The top shelf of a stainless rack is fenced by three level rails, one above the other. They are bent from 10 mm tube with a 1 mm wall, and their centres are 75 mm apart. Between the rails we need short uprights at three places: one on each side and one at the middle of the rear.

Somebody may lean on the top rail with 100 N, and in the worst case a single upright takes all of it. The rack is TIG welded and then polished. It is cleaned with disinfectant every day, so there must be no open ends or pockets where fluid can stand. Six go into a robot, which makes 600 a year.

Tube would leave a closed cavity at every upright, to be vented or sealed. Solid 304 rod has none, and it does not burn through while it is welded to a 1 mm wall.

The length is 75 - 10 = 65 mm, from the crown of one rail to the crown of the next. The ends are sawn square. On a round rail that leaves a gap of 2 mm at the sides of an 8 mm rod, which the weld fills, so no saddle has to be milled.

8 mm is a little less than the rails, so the weld has a shoulder to sit on. The top rail's centre is 70 mm above the upper rod's foot. As a plain cantilever under 100 N that rod sees 7 N m, or 139 MPa. 304 yields at about 205 MPa, and with both ends welded the real stress is lower. The lower rod relies on the rack's posts to hold the middle rail: alone it would see 288 MPa.

The model, in build123d:

```python
"""Basket stanchion."""

from build123d import *

UP = (0, 0, 1)
BASKET_ZS = (1045, 1120, 1195)
RAIL_D = 10
STANCHION_D = 8


def at(point, up=UP, across=None):
    """The place of a piece: its origin, its z axis, and its x axis if that matters."""
    return Location(Plane(point, x_dir=across, z_dir=up))


def rod(start, way, d, length, mode=Mode.ADD):
    """A cylinder from a point along a direction."""
    with Locations(at(start, way)):
        Cylinder(d / 2, length, align=(Align.CENTER, Align.CENTER, Align.MIN), mode=mode)


length = BASKET_ZS[1] - BASKET_ZS[0] - RAIL_D

with BuildPart() as piece:
    rod((0, 0, 0), UP, STANCHION_D, length)

result = piece.part
```
